Closes the top of a wall-mounted electrical case and carries its two exhaust fans. Depths count from the rear face of the chassis, x from the centreline.
- Fans, 120 square with a bore of 116, hang underneath at x ±80, depth 72. Each has four holes on a square of 105 for 5 mm screws.
- Together they blow 80 m³/h upward through the plate. No opening may pass a 12.5 mm ball.
- The chassis back ends at the plate's underside. Its front face, at depth 2, is flat to x ±161 and is there to be welded to; its flanks spread outward at 35°, to x ±181 at depth 25.
- The 1 mm cover slides on round the plate. Outside, its sides stand at x ±182.5 to depth 120, bevels run to x ±151.5 at depth 140.5, and a bow of R770 reaches 155.5.
- Behind depth 30 the cover's sides turn inward at 35° as lips, which lie against the inside of the chassis flanks and are notched to pass the plate's edge.
- The cover, 50 N with its panel, rests on the plate until it is fastened, by the upper edges of these notches, at depths 20 to 28.
- 1,200 a year.

Two fans and a sliding cover set the outline: 360 wide, 0.5 clear of the cover's front, with the rear corners cut to follow the chassis flanks. I use 1.5 mm DC01 and a flange 22 deep and 316 wide, turned down for spot welds.

Over each fan the sheet rises 5 mm into a disc, 117 across at the foot and 92 on top. This stiffens the pierced area and gives the air some room between blades and slots.

Each disc has 28 outer and 20 inner drop-shaped slots, at most 6 wide, so the ball is kept out with a wide margin. They open about 2,500 mm² per fan; 40 m³/h leaves at some 4.5 m/s.

Discs and flange are formed in one press stroke from a laser-cut blank, which 1,200 a year can pay for. The slots are pierced afterwards, so forming doesn't distort them. The fans' holes are countersunk to keep the top flush.

The part in CadQuery (millimetres):

```python
"""Top plate."""

import math
import cadquery as cq

WIDTH = 365
COVER_T = 1
COVER_REAR, SIDE_FRONT, CROWN = 30, 120, 155.5  # depths
BEVEL_X, BOW_R, FOLD_R = 151.5, 770, 4
LIP_SLANT = 35
CHASSIS_T = 2
PLATE_T, PLATE_W, PLATE_REAR_W, PLATE_PLAY = 1.5, 360, 332, 0.5
PLATE_FLANGE_W = 316
PLATE_FLANGE = 22
GRILLE_D, GRILLE_TOP_D, GRILLE_H = 117, 92, 5
GRILLE_SLOTS = [(28, 55, 7.5, 8, 6, 3.2, 34), (20, 41, 12, 7.5, 5.5, 3, 42)]  # drops: count; radius and angle of the first head; length, head, tail, slant
FAN_XS, FAN_DEPTH = (-80, 80), 72
FAN_HOLES = 105
FAN_SCREW_D = 5
SUNK_HEADS = {3: 6.7, FAN_SCREW_D: 7}  # across


def sag(x):
    """How far the bow has fallen back from its crown at x."""
    return BOW_R - math.sqrt(BOW_R**2 - x**2)


def bent_strip(points, t, radius=None):
    """Section of bent sheet. One face runs through the points and the metal lies to their left."""
    radius = radius or t
    near = [cq.Vector(*p) for p in points]
    ways = [(b - a).normalized() for a, b in zip(near, near[1:])]
    lefts = [cq.Vector(-way.y, way.x) for way in ways]
    far = [p + (a + b) * (t / (1 + a.dot(b))) for p, a, b in zip(near, lefts[:1] + lefts, lefts + lefts[-1:])]
    section = cq.Sketch().polygon([*near, *far[::-1], near[0]])
    for p, q, a, b in zip(near[1:], far[1:], ways, ways[1:]):
        outer, inner = (p, q) if a.cross(b).z > 0 else (q, p)
        section = section.reset().vertices(cq.selectors.NearestToPointSelector(inner.toTuple())).fillet(radius)
        section = section.reset().vertices(cq.selectors.NearestToPointSelector(outer.toTuple())).fillet(radius + t)
    return section.reset()


def cover_plan(inset):
    """The cover's outline from above, as thick as a plate: bow, bevels, sides, and lips that run on to the back."""
    bevel_y = sag(BEVEL_X) - CROWN
    side = WIDTH / 2
    back = side - COVER_REAR * math.tan(math.radians(LIP_SLANT))
    return (
        cq.Workplane("XY")
        .moveTo(-BEVEL_X, bevel_y)
        .threePointArc((0, -CROWN), (BEVEL_X, bevel_y))
        .lineTo(side, -SIDE_FRONT)
        .lineTo(side, -COVER_REAR)
        .lineTo(back, 0)
        .lineTo(-back, 0)
        .lineTo(-side, -COVER_REAR)
        .lineTo(-side, -SIDE_FRONT)
        .close()
        .offset2D(-inset)
        .extrude(PLATE_T)
        .edges("|Z")
        .fillet(FOLD_R + COVER_T - inset)
    )


def plate_plan():
    """The flat of an end plate: it fills the cover and narrows with the chassis behind it."""
    rear = CHASSIS_T + 2 * PLATE_T
    shoulder = rear + (PLATE_W - PLATE_REAR_W) / 2 / math.tan(math.radians(LIP_SLANT))
    right = [(PLATE_W / 2, -2 * COVER_REAR), (PLATE_W / 2, -shoulder), (PLATE_REAR_W / 2, -rear)]
    front = cq.Workplane("XY", origin=(0, -COVER_REAR - CROWN, 0)).box(PLATE_W, CROWN, PLATE_T, centered=(True, False, False))
    back = cq.Workplane("XY").polyline(right + [(-x, y) for x, y in right[::-1]]).close().extrude(PLATE_T)
    return cover_plan(COVER_T + PLATE_PLAY).intersect(front).union(back)


def drop(length, head, tail):
    """A drop-shaped cutter: its head is centred on the origin, its tail toward -x."""
    lean = math.asin((head - tail) / 2 / length)
    ax, ay = -head / 2 * math.sin(lean), head / 2 * math.cos(lean)
    bx, by = -length - tail / 2 * math.sin(lean), tail / 2 * math.cos(lean)
    return (
        cq.Workplane("XY")
        .moveTo(ax, -ay)
        .threePointArc((head / 2, 0), (ax, ay))
        .lineTo(bx, by)
        .threePointArc((-length - tail / 2, 0), (bx, -by))
        .close()
        .extrude(2 * GRILLE_H, both=True)
    )


def pressed_top_plate(plate, flange_w=PLATE_FLANGE_W, flange=PLATE_FLANGE):
    """The top plate before it is pierced: two raised discs and a flange."""
    foot, top = GRILLE_D / 2, GRILLE_TOP_D / 2
    # flange for the spot welds
    bend = bent_strip([(-CHASSIS_T, PLATE_T - flange), (-CHASSIS_T, PLATE_T), (-CHASSIS_T - 4 * PLATE_T, PLATE_T)], PLATE_T)
    plate = plate.union(cq.Workplane("YZ", origin=(-flange_w / 2, 0, 0)).placeSketch(bend).extrude(flange_w))
    disc = bent_strip([(foot + 2, PLATE_T), (foot, PLATE_T), (top, PLATE_T + GRILLE_H), (0, PLATE_T + GRILLE_H)], PLATE_T, 2 * PLATE_T)
    for x in FAN_XS:
        centre = (x, -FAN_DEPTH, 0)
        plate = plate.cut(cq.Workplane("XY", origin=centre).circle(foot + 2).extrude(PLATE_T))
        plate = plate.union(cq.Workplane("XZ", origin=centre).placeSketch(disc).revolve(360, (0, 0, 0), (0, 1, 0)))
    return plate


plate = pressed_top_plate(plate_plan())
for count, radius, first, length, head, tail, slant in GRILLE_SLOTS:
    slot = drop(length, head, tail).rotate((0, 0, 0), (0, 0, 1), slant).val()
    for x in FAN_XS:
        slots = (
            cq.Workplane("XY", origin=(x, -FAN_DEPTH, 0))
            .polarArray(radius, first, 360, count)
            .eachpoint(lambda loc: slot.moved(loc), True)
        )
        plate = plate.cut(slots)
for x in FAN_XS:
    plate = (
        plate.copyWorkplane(cq.Workplane("XY", origin=(x, -FAN_DEPTH, PLATE_T)))
        .rarray(FAN_HOLES, FAN_HOLES, 2, 2)
        .cskHole(FAN_SCREW_D + 0.2, SUNK_HEADS[FAN_SCREW_D], 90)
    )

result = plate
```
